- Outboard bearing for the shaft that brings change-gear drive into a dividing head.
- Datum: the machined boss on the gear cover, 76 mm in diameter. Distances run outward from it along the shaft.
- Boss: three M6 tapped holes, 15 mm deep, on a 62 mm circle, one of them straight below the shaft.
- Cover pocket: 40 mm bore, 22 mm deep. The shaft's thrust collar, 36 x 5.9 mm, lies on its floor, and this part holds it there with about 0.1 mm of play.
- Shaft: 25.96 mm diameter through the whole part. An oil groove along it, 4 mm wide, runs from 90 to 150 mm. A rotating collar starts at 156.5 mm.
- The customer's change-gear quadrant clamps on a 44 mm round seat at the outer end.
- Side load from the change gear: 300 N at 180 mm, in any direction.
- Thrust collar and outer journal must be oiled by hand from outside.
- Coolant and chips.
- 400 a year.

The part is a long tube with a flange, cast in grey iron so that little is cut away and the shaft can run in the iron itself.

A 39.98 mm spigot centres it in the cover. The spigot is 16 mm long, which leaves 6 mm in the pocket for the 5.9 mm collar. The flange is 76 mm across and 12 mm thick, with three M6 screws.

The tube ends at 156 mm, 0.5 mm short of the rotating collar. Its last 70 mm is bored to 26 mm as the journal, close to the change gear. Behind that the bore opens to 28 mm, so only 70 mm of the bore needs a fine fit. The outside steps from 50 mm to the 44 mm quadrant seat.

Two 8 mm holes take ball oilers. One opens into the wide bore and feeds the thrust collar, the other feeds the journal.

At the inner oil hole, 300 N x 0.152 m = 46 Nm acts on a section modulus of about 9,100 mm³, or 5 MPa.

The model, in build123d:

```python
"""Input bracket. z runs outward along the shaft, with the face of the cover's boss at z = 122; y is up."""

from math import cos, radians, sin, tan
from typing import NamedTuple
from build123d import *

CUT = Mode.SUBTRACT
PITCH = {3: 0.5, 4: 0.7, 5: 0.8, 6: 1, 8: 1.25, 10: 1.5, 12: 1.75, 16: 2}  # ISO metric coarse
DRILL_POINT = 140
SLIP = 0.02  # play of a located fit


class Holes(NamedTuple):
    """Like holes: each place lies on the face, its z pointing out."""
    places: list
    d: float
    depth: float
    kind: str = "drill"  # or ream, tap, flat
    counterbore: tuple = ()
    countersink: float = 0
    fine: float = 0  # pitch, if not coarse

    @property
    def pilot(self):
        """Diameter and depth of the drilled hole."""
        if self.kind == "tap":
            pitch = self.fine or PITCH[self.d]
            return round(self.d - pitch, 1), self.depth + 3 * pitch
        return (self.d - 0.2, self.depth + 1) if self.kind == "ream" else (self.d, self.depth)


def polar(r, angle):
    return r * cos(radians(angle)), r * sin(radians(angle))


def circle_of(n, r, z, start=0, down=False):
    return [Pos(*polar(r, start + 360 * k / n), z) * Rot(180 * down, 0, 0) for k in range(n)]


def radial(r, angle, z):
    """A place on a round face: its z points out, its x along the axis."""
    return Rot(0, 0, angle) * Plane((r, 0, z), (0, 0, 1), (1, 0, 0)).location


def steps(z, *lengths, edge=0.5, bore=False):
    """A turned outline (diameter, z) from lengths (diameter, up to z, [chamfer]); free corners are chamfered."""
    way, points = -1 if bore else 1, []
    sizes = [None, *(length[0] for length in lengths), None]
    for before, (d, end, *own), after in zip(sizes, lengths, sizes[2:]):
        most = own[0] if own else edge
        a, b = (most if other is None else max(min(most, way * (d - other) / 2), 0) for other in (before, after))
        points += [(d - 2 * way * a, z), (d, z + a), (d, end - b), (d - 2 * way * b, end)]
        z = end
    return list(dict.fromkeys((round(d, 4), round(z, 4)) for d, z in points))


PAD = 122
PAD_D = 76
PAD_SCREW_R = 31
BRACKET_END = 278
BRACKET = steps(PAD - 16, (40 - SLIP, PAD), (PAD_D, PAD + 12, 1), (50, 226, 2), (44, BRACKET_END, 1))
BRACKET_BORE = steps(PAD - 16, (28, BRACKET_END - 70), (26, BRACKET_END, 0), bore=True)
BRACKET_HOLES = Holes(circle_of(3, PAD_SCREW_R, PAD, 30, down=True), 6.6, 13)
BRACKET_OILERS = Holes([radial(25, 180, z) for z in (150, 217)], 8, 14, "ream")  # for the thrust collar and the outer journal


def turned(outside, inside=None, mode=Mode.ADD):
    """Revolves outlines (diameter, z, [radius of the arc that leads there]) about z."""
    inside = inside or [(0, outside[0][1]), (0, outside[-1][1])]
    points = [*outside, *inside[::-1], outside[0]]
    with BuildSketch(Plane.XZ, mode=Mode.PRIVATE) as section:
        with BuildLine():
            for (d0, z0, *_), (d1, z1, *arc) in zip(points, points[1:]):
                if (d0, z0) != (d1, z1):
                    (RadiusArc if arc else Line)((d0 / 2, z0), (d1 / 2, z1), *arc)
        make_face()
    revolve(section.sketch.faces(), Axis.Z, mode=mode)


def round_piece(outside, inside=None):
    with BuildPart() as piece:
        turned(outside, inside)
    return piece.part


def drill(*groups, angle=DRILL_POINT):
    tools = []
    for holes in groups:
        d, depth = holes.pilot
        point = 0 if holes.kind == "flat" else d / 2 / tan(radians(angle / 2))
        outline = [(0, -depth - point), (d, -depth), (d, -holes.depth), (holes.d, -holes.depth)]
        if holes.counterbore:
            outline += [(holes.d, -holes.counterbore[1]), (holes.counterbore[0], -holes.counterbore[1])]
        if holes.countersink:
            outline += [(holes.d, (holes.d - holes.countersink) / 2), (holes.countersink, 0)]
        tool = round_piece([*outline, (outline[-1][0], 0.1)])
        tools += [place * tool for place in holes.places]
    add(tools, mode=CUT, clean=False)


with BuildPart() as bracket:
    turned(BRACKET, BRACKET_BORE)
    drill(BRACKET_HOLES, BRACKET_OILERS)

result = bracket.part
```
